At each end of a rotary table's swinging cradle, a ring must close the bearing housing round a 140 mm shaft, hold a 140 x 170 x 12 lip seal and keep out flooding coolant and chips while the shaft swings at up to 25 rpm. Measured from the housing's face, which has a 180 H7 bore with its edge chamfered to 182 mm and twenty M6 threads, 14 mm deep, on 198 mm, the bearing's outer ring lies 2 mm in at the driven end, where it must be clamped, and 2.5 mm in at the other, where it must stay free to float. The cradle's flange swings past 18 mm in front of the face at the tighter end, and one design should serve both, 60 a year.

The seal must run true to the shaft, so its 170 mm seat and the 179.96 mm spigot that centres the ring are turned in one chucking, from hollow C45 bar.

The spigot is 2.02 mm long. At the driven end that nips the bearing by 0.02 mm; at the other it leaves 0.48 mm of float. Each spigot is faced to suit its bearing.

In front of the seal a 3 mm lip, bored 141 mm, leaves 0.5 mm round the shaft and keeps chips off the rubber. An O-ring groove from 183 mm outward, clear of the housing's chamfer, seals the face.

The ring is 214 mm across and 15 mm thick, 3 mm short of the swinging flange. The screw heads must not stand out, so twenty notches, 11 mm wide and 7 mm deep, sink them. They are open to the rim, so chips can be washed out. The outside is painted.

The model, in FreeCAD:

```python
"""Trunnion ring."""

import FreeCAD as App
import Part
from FreeCAD import Vector
from math import cos, radians, sin, tan

PZ = Vector(0, 0, 1)
NZ = Vector(0, 0, -1)
CLEARANCE = {3: 3.4, 4: 4.5, 5: 5.5, 6: 6.6, 8: 9, 10: 11, 12: 13.5}
COUNTERBORE = {4: 8, 5: 10, 6: 11, 8: 14, 10: 18, 12: 20}


def polar(r, angle):
    return r * cos(radians(angle)), r * sin(radians(angle))


def circle(d, n, start=0):
    return [polar(d / 2, start + 360 * k / n) for k in range(n)]


def turned(profile):
    """Revolves corners (diameter, z) about the z axis."""
    points = [Vector(d / 2, 0, z) for d, z in profile]
    face = Part.Face(Part.makePolygon(points + points[:1]))
    return face.revolve(Vector(0, 0, 0), PZ, 360)


def stepped(start, steps, bore=0, edge=0.5):
    """The profile of a shaft from steps (diameter, end), with both ends chamfered."""
    profile, z = [], start
    for d, end in steps:
        profile, z = profile + [(d, z), (d, end)], end
    first, last = steps[0][0], steps[-1][0]
    return [(bore, start), (first - 2 * edge, start), (first, start + edge), *profile[1:-1], (last, z - edge), (last - 2 * edge, z), (bore, z)]


RING_NIP = 0.02  # the spigot is faced to suit its bearing, and at the driven end stands this far into it
SLIP_PLAY = 0.04
CRADLE_TOP = 19


class Ring:
    """A bearing or a shaft seal."""

    def __init__(self, bore, d, width):
        self.bore = bore
        self.d = d
        self.width = width


SPINDLE_BEARING = Ring(100, 140, 16)
TILT_BEARING = Ring(120, 180, 25)
TRUNNION_SEAL = Ring(140, 170, 12)
SEAT_LEAD_IN = (0.5, 20)
FACE_GROOVE = (2.7, 1.5)
BEARING_H = 1
BEARING_TOP = BEARING_H + SPINDLE_BEARING.width
RING_SPIGOT = CRADLE_TOP - BEARING_TOP
LABYRINTH_GAP = 0.5


def seal_ring(d, thickness, bearing, seal, o_ring, lip):
    """A ring that clamps a bearing by its spigot and holds a shaft seal behind a labyrinth lip."""
    start = -RING_SPIGOT - RING_NIP
    body = turned(stepped(start, [(bearing.d - SLIP_PLAY, 0), (d, thickness)], seal.bore + 2 * LABYRINTH_GAP))
    mouth = Vector(0, 0, start)
    lead_in, slope = SEAT_LEAD_IN
    body = body.cut(Part.makeCylinder(seal.d / 2, lip - start, mouth))
    body = body.cut(Part.makeCone(seal.d / 2 + lead_in, seal.d / 2 - lead_in, 2 * lead_in / tan(radians(slope)), mouth))
    return body.cut(face_groove(o_ring))


def face_groove(o_ring):
    width, depth = FACE_GROOVE
    return Part.makeCylinder(o_ring / 2 + width, depth).cut(Part.makeCylinder(o_ring / 2, depth))


TRUNNION_RING_D, TRUNNION_RING_T, TRUNNION_RING_SEAL, TRUNNION_RING_CIRCLE, NOTCH_DEPTH = 214, 15, 183, 198, 7
TRUNNION_RING_SCREWS = circle(TRUNNION_RING_CIRCLE, 20)

ring = seal_ring(TRUNNION_RING_D, TRUNNION_RING_T, TILT_BEARING, TRUNNION_SEAL, TRUNNION_RING_SEAL, TRUNNION_SEAL.width)

# A notch is round about its screw, and open at the rim
notch_z = TRUNNION_RING_T - NOTCH_DEPTH
notch_r = COUNTERBORE[6] / 2
inner = TRUNNION_RING_CIRCLE / 2
outer = TRUNNION_RING_D - inner
a = Vector(inner, -notch_r, notch_z)
b = Vector(outer, -notch_r, notch_z)
c = Vector(outer, notch_r, notch_z)
d = Vector(inner, notch_r, notch_z)
notch_wire = Part.Wire([
    Part.LineSegment(a, b).toShape(),
    Part.LineSegment(b, c).toShape(),
    Part.LineSegment(c, d).toShape(),
    Part.Arc(d, Vector(inner - notch_r, 0, notch_z), a).toShape(),
])
notch = Part.Face(notch_wire).extrude(Vector(0, 0, NOTCH_DEPTH))
notches = [notch.rotated(Vector(0, 0, 0), PZ, 360 * k / len(TRUNNION_RING_SCREWS)) for k in range(len(TRUNNION_RING_SCREWS))]
ring = ring.cut(notches)

holes = [Part.makeCylinder(CLEARANCE[6] / 2, TRUNNION_RING_T, Vector(x, y, notch_z), NZ) for x, y in TRUNNION_RING_SCREWS]
ring = ring.cut(holes)

result = ring.removeSplitter()
Part.show(result)
```
